Two arbors of a watch movement, the fourth and the escape, need their back bearings carried by one removable bridge. Positions are in mm from the watch's centre, seen from the dial.

The bearings are ruby jewels, 1.6 across and 0.6 thick, at (0, -10.4) and (-8.97, -6.22). They are pressed in, and their height must be adjustable to set the end shake; the arbors' shoulders end 0.03 short of the bridge's seat.

The main plate offers a flat seat, an M1.6 thread at (-11.3, -14.7) and two 1 mm steady pins at (-12.8, -12.2) and (-8.8, -16.8), 0.9 proud. Screws are 3 long under the head.

Keep clear of the balance, radius 7.5 about (-12.06, 3.29), a 5 mm screw head at (-16.58, -10.36), and another bridge whose edge runs along y = -7.9 from x = -3.2 to 4. Behind the seat there is 2.5 of height. Gear forces stay under 0.2 N. Make 300 a year.

With forces under 0.2 N, strength hardly matters; position does. I mill the bridge from flat nickel silver, which stays bright without plating, as one slab 1.2 mm thick. That is twice the jewel's thickness, so each jewel can be pressed up or down to set the shake, and the 3 mm screw still has 1.8 mm in the plate.

The plan is a V from the screw: an arm 4.2 mm wide to the fourth arbor, and one of 3.8 mm to the escape arbor. The second ends 0.6 mm from the balance's rim, and the first stays 0.4 mm from the other bridge. A 3 mm bar joins the steady pins and passes the screw head with 0.2 mm to spare.

The jewel holes are 1.59 mm, for a light press. The pin holes are reamed through bridge and plate together, with the bearings lined up, then opened to 1.01 mm so that the bridge lifts off.

The model, in OpenSCAD:

```openscad
// Train bridge. The dial lies toward +z, and the seat on the main plate is at z = -2.6.

$fn = 96;

function polar(r, angle, about = [0, 0]) = about + r * [cos(angle), sin(angle)];

SNUG = 0.01;
FOURTH = [0, -10.4];
MODULE = 0.3;
TRAIN_WHEEL = 60; // teeth
ESCAPE_PINION = 6; // teeth
ESCAPE = polar(MODULE * (TRAIN_WHEEL + ESCAPE_PINION) / 2, 155, FOURTH);
PILLAR = -2.6;
JEWEL_D = 1.6;
JEWEL_SEAT = JEWEL_D - SNUG;
PIN_D = 1;
TRAIN_HEAD = PILLAR - 1.2; // the face under the screw's head
TRAIN_SCREW = [-11.3, -14.7];
TRAIN_PINS = [[-12.8, -12.2], [-8.8, -16.8]];
CLEARANCE_D = 1.7;

thickness = PILLAR - TRAIN_HEAD;

// Round-ended bar from a to b.
module bar(a, b, width) {
    hull() {
        translate(a) circle(d = width);
        translate(b) circle(d = width);
    }
}

module holes(points, diameter) {
    for (p = points) translate(p) circle(d = diameter);
}

translate([0, 0, TRAIN_HEAD])
linear_extrude(thickness)
difference() {
    union() {
        bar(TRAIN_SCREW, FOURTH, 4.2);
        bar(TRAIN_SCREW, ESCAPE, 3.8);
        bar(TRAIN_PINS[0], TRAIN_PINS[1], 3);
        translate(TRAIN_SCREW) circle(d = 5);
    }
    holes([FOURTH, ESCAPE], JEWEL_SEAT);
    holes([TRAIN_SCREW], CLEARANCE_D);
    holes(TRAIN_PINS, PIN_D + SNUG);
}
```
